A robot's joint drive needs the piece that carries its torque from an overload clutch to the driven link. Heights count from the housing's front face, outward positive.
- Bearing: double-row, 20 × 32 × 10 mm, from −1.5 to −11.5. Its inner ring is 23.2 mm across at the face and must be held both ways.
- The housing's lip, bore 26 mm, surrounds the shaft from −1.5 to +1.
- Link: seats at +5, with four M3 screws on a 12 mm circle, a 5 mm centring bore and a 3 mm dowel 9 mm off axis, midway between two screws.
- Clutch: a tolerance ring, 15.5 mm outside and 8 mm long, from −5.3 to −13.3.
- A 2.5 mm encoder rod lies on the axis, from −2 rearward, and must turn with the link.
- The gearbox's carrier plate begins at −14.
- Loads: 9 N m of torque and 26 N m of tilt.
- 1,650 a year, greased, indoors.

Nearly every interface is round and on one axis, so I turn the shaft and drill the link's holes afterwards.

The flange is 25 mm across, which leaves 0.5 mm inside the lip. Behind it a 23 mm step touches only the bearing's inner ring. The journal is 20.005 mm for a light press, and a snap ring in a 19.2 mm groove holds the ring from behind.

The clutch bore leaves a tube of 20 over 15.5 mm. Tilt puts 26,000 / 502 mm³ = 52 MPa in it, which aluminium carries easily. I choose 7075 for the four M3 threads, which are 7 mm deep and take the tilt as pull. The drilled holes end just short of the clutch's floor.

Rod and dowel holes are reamed 0.02 mm under size for a press fit. A 4.88 mm pilot, 1 mm high, centres the link. The shaft ends at −13.8, clear of the gearbox, and is anodised with its fits masked.

The part in CadQuery (millimetres):

```python
"""Output shaft."""

import cadquery as cq

EDGE = 0.4  # lead-in on shafts and bores
PLAY = 0.12
TIGHT = 0.02
FIRM = 0.005
PITCH = {2: 0.4, 2.5: 0.45, 3: 0.5, 4: 0.7, 5: 0.8}  # ISO 261 coarse
DOWEL, DOWEL_IN = (3, 6), 3.4  # diameter and length, and how deep it sits; it clocks the link on the shaft
LIP_Z = -1.5
OUTPUT_PCD = 12
DOWEL_R = 9
OUTPUT_BEARING = (20, 32, 10)
GEAR_Z = LIP_Z - OUTPUT_BEARING[2]
OUTPUT_D, OUTPUT_Z, OUTPUT_STEP_D, OUTPUT_STEP, PILOT_D, PILOT_H = 25, 5, 23, 0.5, 5, 1
CIRCLIP, CIRCLIP_PLAY = (19.2, 22.7, 1.2), 0.1  # SW 20 (groove, outside, thickness), without lugs, which would rub the outer ring
JOURNAL_END, CLUTCH, CLUTCH_FLOOR = -13.8, (14, 15.5, 8), -5.3  # a tolerance ring 14 x 8 in the shaft slips on the reducer's stub when a blow lands
ROD_D = 2.5


def turned(profile):
    """Revolves a profile of (diameter, z) about the z axis."""
    return cq.Workplane("XZ").polyline([(d / 2, z) for d, z in profile]).close().revolve(360, (0, 0), (0, 1))


def sleeve(bore, d, z0, z1):
    return turned([(bore, z0), (d, z0), (d, z1), (bore, z1)])


def reamed(d, depth, under=0):
    d -= under
    return turned([(0, 0), (d, 0), (d, depth), (0, depth + 0.3 * d)])


def tapped(m, tap_depth):
    d, depth = round(m - PITCH[m], 2), tap_depth + 3 * PITCH[m]
    return turned([(0, 0), (m, 0), (m, tap_depth), (d, tap_depth), (d, depth), (0, depth + 0.3 * d)])


OUTPUT_JOURNAL = OUTPUT_BEARING[0] + FIRM
OUTPUT_FACE = [(0, OUTPUT_Z + PILOT_H), (PILOT_D - PLAY - 0.6, OUTPUT_Z + PILOT_H), (PILOT_D - PLAY, OUTPUT_Z + PILOT_H - 0.3), (PILOT_D - PLAY, OUTPUT_Z), (OUTPUT_D - 2 * EDGE, OUTPUT_Z), (OUTPUT_D, OUTPUT_Z - EDGE)]
OUTPUT_SHANK = [(OUTPUT_D, LIP_Z + OUTPUT_STEP), (OUTPUT_STEP_D, LIP_Z + OUTPUT_STEP), (OUTPUT_STEP_D, LIP_Z), (OUTPUT_JOURNAL, LIP_Z), (OUTPUT_JOURNAL, JOURNAL_END + 0.3), (OUTPUT_JOURNAL - 0.6, JOURNAL_END)]
OUTPUT_BORE = [(CLUTCH[1] + 2 * EDGE, JOURNAL_END), (CLUTCH[1], JOURNAL_END + EDGE), (CLUTCH[1], CLUTCH_FLOOR), (0, CLUTCH_FLOOR)]

# holes in the output face run down into the shaft
into_face = cq.Plane(origin=(0, 0, OUTPUT_Z), xDir=(1, 0, 0), normal=(0, 0, -1))
screw_holes = cq.Workplane(into_face).polarArray(OUTPUT_PCD / 2, 45, 360, 4).eachpoint(tapped(3, 7).val(), True)
dowel_hole = cq.Workplane(into_face).pushPoints([(DOWEL_R, 0)]).eachpoint(reamed(DOWEL[0], DOWEL_IN + 1, TIGHT).val(), True)
rod_hole = reamed(ROD_D, 4.5, TIGHT).translate((0, 0, CLUTCH_FLOOR))

result = (
    turned(OUTPUT_FACE + OUTPUT_SHANK + OUTPUT_BORE)
    .cut(sleeve(CIRCLIP[0], OUTPUT_D, GEAR_Z - CIRCLIP[2] - CIRCLIP_PLAY, GEAR_Z))
    .cut(screw_holes)
    .cut(dowel_hole)
    .cut(rod_hole)
)
```
